Each motor controller on a drone's circuit board has three power transistors in a row, and they need one common heat sink. The packages are 3.3 mm square, with level tops, at a pitch of 3.55 mm. Above their tops there is 3.35 mm to a battery strap that can shift over them, and the two must not touch. Other parts stand close beside the row, so keep within 4 mm width. At full throttle the three together give off about 1.5 W for some seconds; in a hover it is far less. Air moves past from the rotors. The sink must not short anything that it touches. Four go in each drone, so 6,000 a year.

Three packages at 3.55 mm pitch span 10.4 mm, so that is the length. A constant section suits an extruded 6063-T6 channel, sawn to length, deburred and anodised. The anodising also insulates.

The channel is 3.2 mm wide, just inside the packages, and 2 mm high, which leaves 1.35 mm to the strap. A slot 1.2 mm wide and 1.2 mm deep makes two fins, each 1 mm thick, on a 0.8 mm base.

The exposed outline is 9.6 mm, or about 100 mm² along the length. A flat plate's top would give 33 mm². The sink weighs under 0.2 g, so it only smooths short bursts; the board must carry away much of the heat.

The model, in CadQuery:

```python
"""Heat sink."""

import cadquery as cq

SINK_L, SINK_W, SINK_H, SINK_BASE, SINK_GAP = 10.4, 3.2, 2, 0.8, 1.2
SINK_SECTION = [(-SINK_W / 2, 0), (SINK_W / 2, 0), (SINK_W / 2, SINK_H), (SINK_GAP / 2, SINK_H), (SINK_GAP / 2, SINK_BASE),
                (-SINK_GAP / 2, SINK_BASE), (-SINK_GAP / 2, SINK_H), (-SINK_W / 2, SINK_H)]

result = cq.Workplane("YZ").polyline(SINK_SECTION).close().extrude(SINK_L / 2, both=True)
```
